A servo motor stands on top of a router's vertical ball screw, and this part holds it in line. Everything is measured from the screw's axis.

Motor: 60 mm square flange, 50 mm pilot, four M5 screws on a 49.5 mm square, 2.4 kg, about 2.7 N m at its limit, shaft pointing down. The coupling's top is 16 mm below the motor's flange.

The carrying plate is 25 mm thick, with its front face 13 mm behind the axis. An open-topped slot 70 mm wide runs right through it, centred on the axis. M5 threads, 14 mm deep, sit in its front face 44 mm either side, 6 mm below the motor's flange.

A moving slide passes 21 mm in front of the axis, but has a 70 mm wide slot of its own there. Guide blocks pass 55 mm to either side. Quantity: 100 a year.

The motor is wider than the space in front of the plate, so the mount has to reach back into the plate's slot. I mill it from 6061 bar in the vise as one 12 mm thick piece and anodise it. That leaves 4 mm above the coupling.

The body runs 31 mm to front and back of the axis, which leaves 6 mm of wall round the 50 mm pilot bore. In front it is 62 mm wide and passes through the slide's slot with 4 mm each side.

At the back a tongue 69.7 mm wide fits the 70 mm slot and sets the motor sideways to within 0.15 mm.

Two wings, 20 mm deep, lie on the plate's face and take the M5 screws at ±44 mm. They end at 52 mm, 3 mm short of the passing blocks. A relief between wing and tongue keeps the inner corners off the slot's edges, so the wings seat flat.

CAD program (CadQuery, mm):

```python
"""Z motor mount."""

import cadquery as cq

CLEARANCE = {3: 3.4, 4: 4.5, 5: 5.5, 6: 6.6, 8: 9, 10: 11, 12: 13.5}  # ISO 273
LEAD_IN = 0.5
GUIDE_H = 36
BEAM_W = 200
Y_PAD_T = 10
Z_MOTOR = dict(frame=60, length=205, pilot=50, square=49.5, screw=5, shaft=30)  # 60 mm servo flange
CARRIAGE_T = 25
CARRIAGE_BACK = BEAM_W / 2 + Y_PAD_T + GUIDE_H
CARRIAGE_FRONT = CARRIAGE_BACK + CARRIAGE_T
CHANNEL_W = 70
CHANNEL_DEPTH = 12
SCREW_HEIGHT = 25
PILLOW_W = CHANNEL_W - 0.3  # the tongue's width, 0.3 mm less than the slot's
SCREW_X = CARRIAGE_FRONT - CHANNEL_DEPTH + SCREW_HEIGHT
MOUNT_H = (550, 562)
MOUNT_SCREWS = 44


def span(ends):
    return ends[1] - ends[0]


MOUNT_WING = (CARRIAGE_FRONT - SCREW_X, CARRIAGE_FRONT - SCREW_X + 20)

back, front = MOUNT_WING
thickness = span(MOUNT_H)
half = [(31, 31, 3), (front, 31, 4), (front, 52, 1), (back, 52, 1), (back, 30, 3.5), (back - 7.5, 30, 3.5), (back - 7.5, PILLOW_W / 2, 1), (-31, PILLOW_W / 2, 2)]
corners = half + [(x, -y, r) for x, y, r in half[::-1]]

mount = cq.Workplane("XY").polyline([(x, y) for x, y, r in corners]).close().extrude(thickness)
for x, y, radius in corners:
    mount = mount.edges(cq.selectors.NearestToPointSelector((x, y, thickness / 2))).fillet(radius)

# pilot
mount = mount.cut(cq.Workplane("XY").circle(Z_MOTOR["pilot"] / 2).extrude(thickness))
mount = mount.faces(">Z").edges(cq.selectors.RadiusNthSelector(-1)).chamfer(LEAD_IN)

# motor
mount = mount.cut(
    cq.Workplane("XY")
    .rarray(Z_MOTOR["square"], Z_MOTOR["square"], 2, 2)
    .circle(Z_MOTOR["screw"] / 2)
    .extrude(thickness)
)

# screws
mount = mount.cut(
    cq.Workplane("YZ", origin=(back, 0, thickness / 2))
    .pushPoints([(-MOUNT_SCREWS, 0), (MOUNT_SCREWS, 0)])
    .circle(CLEARANCE[5] / 2)
    .extrude(span(MOUNT_WING))
)

result = mount
```
